Two of these panels close the left and right of a toy truck's open cab, and a toddler grips them to push and steer. The datum is the front axle's centre, x forward and z up.

- Wheel: 44 mm across, turning on the datum and overlapping the panel's thickness.
- Inner face fixed to: chassis (x -25 to 34, z up to 23.5), nose block (x 19 to 34, z 23.5 to 37.5), back wall (x -25 to -17, z up to 76), roof (x -25 to 1, z 73 to 83).
- Nails with 2 mm shanks and 7 mm heads at (-12, 78.5), (-20.5, 30) and (28, 14.5). Their heads must lie flat.
- The child should be able to reach in from the side.
- Someone may lean on the cab with 100 N.
- 40,000 a year.

An opening for the hand leaves a thin frame that curves from roof to front. In solid wood part of that curve would have short grain and could snap, so the panel is 10 mm plywood, nested on a CNC router and painted, with the glue areas masked.

The window is 40.5 mm wide and 28 mm high. Behind, above and in front of it the frame is 9 to 10 mm wide, with a 38 mm radius outside and 30 mm inside at the front. The other window corners have 3 mm radii, which a small cutter can reach.

The bottom is cut to a 25 mm arch about the axle, 3 mm clear of the tyre. All edges are eased by 1 mm. The nail nearest an edge is 4.5 mm in, so its 3.5 mm head radius lands just inside the rounding. The holes are 2.5 mm, so the shanks pass freely and grip only the wood behind.

CAD program (FreeCAD, mm):

```python
"""Cab side. x is forward from the front axle; y is up from the floor, 22 mm below the axle's centre; z is through the thickness."""

from math import sqrt

import FreeCAD as App
import Part
from FreeCAD import Vector

FRONT = 34
CAB_REAR = -25
BELLY = 16
CAB_TOP = 105
CORNER_R = 4
ROOF_LONG = 26
ROOF_X = CAB_REAR + ROOF_LONG / 2
SIDE_T, SIDE_LOW, SIDE_EDGE_R = 10, 30.5, 1
PILLAR_R, ARCH_R, LOBE_R = 38, 25, 5
WINDOW_REAR, WINDOW_FRONT, SILL, WINDOW_TOP, WINDOW_R, WINDOW_CORNER_R = -16, 24.5, 68, 96, 30, 3
NAIL_HEAD_D = 7
NAIL_HOLE_D = 2.5
NAIL_IN = SIDE_EDGE_R + NAIL_HEAD_D / 2  # from the cab side's edge: the whole head lies on the flat
NAILS = {"roof": (ROOF_X, CAB_TOP - NAIL_IN), "wall": (CAB_REAR + NAIL_IN, 52), "chassis": (28, 36.5)}
TYRE_R = 22
AXLE_Z = TYRE_R


def upright_edges(shape, *corners):
    """The edges along z that stand at the given (x, y) corners."""
    return [
        edge
        for edge in shape.Edges
        if any(all(abs(v.X - x) < 1e-4 and abs(v.Y - y) < 1e-4 for v in edge.Vertexes) for x, y in corners)
    ]


def cab_side_blank():
    window_long = WINDOW_FRONT - WINDOW_REAR
    above_sill = Part.makeBox(window_long, WINDOW_TOP - SILL, SIDE_T, Vector(WINDOW_REAR, SILL, 0))
    window = Part.makeBox(window_long, WINDOW_TOP - BELLY, SIDE_T, Vector(WINDOW_REAR, BELLY, 0))
    window = window.makeFillet(WINDOW_R, upright_edges(window, (WINDOW_FRONT, WINDOW_TOP)))
    window = window.common(above_sill)
    sill_front = WINDOW_FRONT - WINDOW_R + sqrt(WINDOW_R**2 - (SILL - (WINDOW_TOP - WINDOW_R)) ** 2)
    window = window.makeFillet(
        WINDOW_CORNER_R,
        upright_edges(window, (WINDOW_REAR, SILL), (WINDOW_REAR, WINDOW_TOP), (sill_front, SILL)),
    )

    lobe_x = CAB_REAR + LOBE_R
    lobe_rise = sqrt((ARCH_R + LOBE_R) ** 2 - lobe_x**2)
    lobe_y = AXLE_Z + lobe_rise
    arch_front = Vector(sqrt(ARCH_R**2 - (SIDE_LOW - AXLE_Z) ** 2), SIDE_LOW, 0)
    arch_share = ARCH_R / (ARCH_R + LOBE_R)
    arch_rear = Vector(lobe_x * arch_share, AXLE_Z + lobe_rise * arch_share, 0)
    lobe_start = Vector(CAB_REAR, lobe_y, 0)
    straights = Part.makePolygon(
        [
            arch_front,
            Vector(FRONT, SIDE_LOW, 0),
            Vector(FRONT, CAB_TOP, 0),
            Vector(CAB_REAR, CAB_TOP, 0),
            lobe_start,
        ]
    )
    lobe = Part.Arc(lobe_start, Vector(lobe_x, lobe_y - LOBE_R, 0), arch_rear).toShape()
    arch = Part.Arc(arch_rear, Vector(0, AXLE_Z + ARCH_R, 0), arch_front).toShape()
    outline = Part.Wire(straights.Edges + [lobe, arch])
    blank = Part.Face(outline).extrude(Vector(0, 0, SIDE_T))

    blank = blank.makeFillet(PILLAR_R, upright_edges(blank, (FRONT, CAB_TOP)))
    blank = blank.makeFillet(CORNER_R, upright_edges(blank, (CAB_REAR, CAB_TOP), (FRONT, SIDE_LOW)))
    blank = blank.makeFillet(LOBE_R, upright_edges(blank, (arch_front.x, arch_front.y)))
    return blank.cut(window)


side = cab_side_blank()
rims = [edge for edge in side.Edges if abs(edge.Vertexes[0].Z - edge.Vertexes[-1].Z) < 1e-4]
side = side.makeFillet(SIDE_EDGE_R, rims)
holes = [Part.makeCylinder(NAIL_HOLE_D / 2, SIDE_T, Vector(x, y, 0)) for x, y in NAILS.values()]
result = side.cut(holes)
Part.show(result)
```
